Owners tip out a robot vacuum's dust bin through an opening in its lid, and this piece closes it. Take as datum the lid's top, midway between two hinge ears. The opening runs from 59 mm right to 45 mm left and from 6.5 to 52.5 mm forward; a filter starts 51 mm left, and the lid ends 62.8 mm forward. The ears' inner faces are 40 mm either side, with 1.5 mm pins reaching 6 mm inward, 1.8 mm up. A foam ring 3 mm deep, which moves with the piece, seals the opening; its inside is 2.1 mm in from the opening's edge. In the robot a deck lies 4 mm above the lid. An air flap must be stopped 48.8 mm forward and 9.1 mm down. Vacuum reaches 20 kPa; 60,000 a year.

Vacuum pulls the door inward, so I let it rest on the lid with 4 mm of overlap all round. The plate is 1.8 mm thick. Across the 46 mm span, 20 kPa bends it with 0.02 × 46² / 8 / 0.54 = 10 MPa, which ABS bears.

A low wall underneath fits inside the foam ring and holds it in the opening, so the squeezed foam keeps the door shut in the hand. On top, two ribs end 0.3 mm under the deck, so the door can't open inside the robot. A post 9 mm long hangs down and stops the flap.

Two knuckles with 1.7 mm bores turn on the pins, with 0.2 mm to each ear. A tab reaches 3.7 mm past the lid's front edge for a fingertip. It is moulded, parted through the hinge line, with a slide for each bore.

The part in CadQuery (millimetres):

```python
"""Bin door. Its seal plugs the lid's opening and holds it shut; in the robot, its ribs lie under the deck.

The origin is on the floor under the robot's centre, and the robot faces -y; the brief's datum on the lid is at (0, 112.5, 68).
"""

import math
import cadquery as cq

WALL = 2.0
DRAFT = 0.6  # degrees, on the ribs and the post
DECK_Z = 72
UNIT_Y = (50, 167)
BIN_TOP = 66
FLAP_Z = 62
FLAP_SWING = 72
DOOR_X = (-59, 45)
DOOR_Y = (60, 106)
DOOR_T = 1.8
DOOR_HINGE_Y = 112.5

FLAP_Y = UNIT_Y[0] + WALL + 2.2  # the pivot of the inlet flap
DOOR_Z, DOOR_HINGE = BIN_TOP + WALL, (DOOR_HINGE_Y, BIN_TOP + WALL + DOOR_T)
DOOR_PIN_BORE = 1.7
KNUCKLE_R = 1.75
KNUCKLE_X = (33, 39.8)


def rounded_block(x0, x1, y0, y1, r, start, end):
    return (
        cq.Workplane("XY", origin=((x0 + x1) / 2, (y0 + y1) / 2, start))
        .rect(x1 - x0, y1 - y0)
        .extrude(end - start)
        .edges("|Z")
        .fillet(r)
    )


def door_block(by, start, end):
    return rounded_block(DOOR_X[0] - by, DOOR_X[1] + by, DOOR_Y[0] - by, DOOR_Y[1] + by, 6 + by, start, end)


def flap_stop(pivot, root):
    """A post that the flap meets when it is wide open."""
    swing = math.radians(FLAP_SWING)
    y, z = pivot + 10 * math.sin(swing), FLAP_Z - 10 * math.cos(swing)
    return cq.Workplane("YX", origin=(0, y + 0.8, root)).rect(1.6, 10).extrude(root - (z + 0.02), taper=DRAFT)


y, top = DOOR_HINGE
plate = door_block(4, DOOR_Z, top).union(
    rounded_block(34, 48, DOOR_Y[0] - 14, DOOR_Y[0] + 6, 3, DOOR_Z, top)
)

diagonal = KNUCKLE_R * math.sqrt(0.5)
knuckle = (
    cq.Workplane("YZ", origin=(KNUCKLE_X[0], 0, 0))
    .moveTo(DOOR_Y[1], top - KNUCKLE_R)
    .lineTo(y, top - KNUCKLE_R)
    .threePointArc((y + diagonal, top + diagonal), (y - KNUCKLE_R, top))
    .lineTo(DOOR_Y[1], top)
    .close()
    .moveTo(y, top)
    .circle(DOOR_PIN_BORE / 2)
    .extrude(KNUCKLE_X[1] - KNUCKLE_X[0])
)

rib = (
    cq.Workplane("XY", origin=(42, sum(DOOR_Y) / 2, top))
    .rect(2, 44)
    .extrude(DECK_Z - 0.3 - top, taper=DRAFT)
)

seal = door_block(-2.1, DOOR_Z - 2.8, DOOR_Z).cut(door_block(-3.8, DOOR_Z - 2.8, DOOR_Z))

result = (
    plate
    .union(knuckle)
    .union(knuckle.mirror("YZ"))
    .union(rib)
    .union(rib.mirror("YZ"))
    .union(seal)
    .union(flap_stop(FLAP_Y, DOOR_Z))
)
```
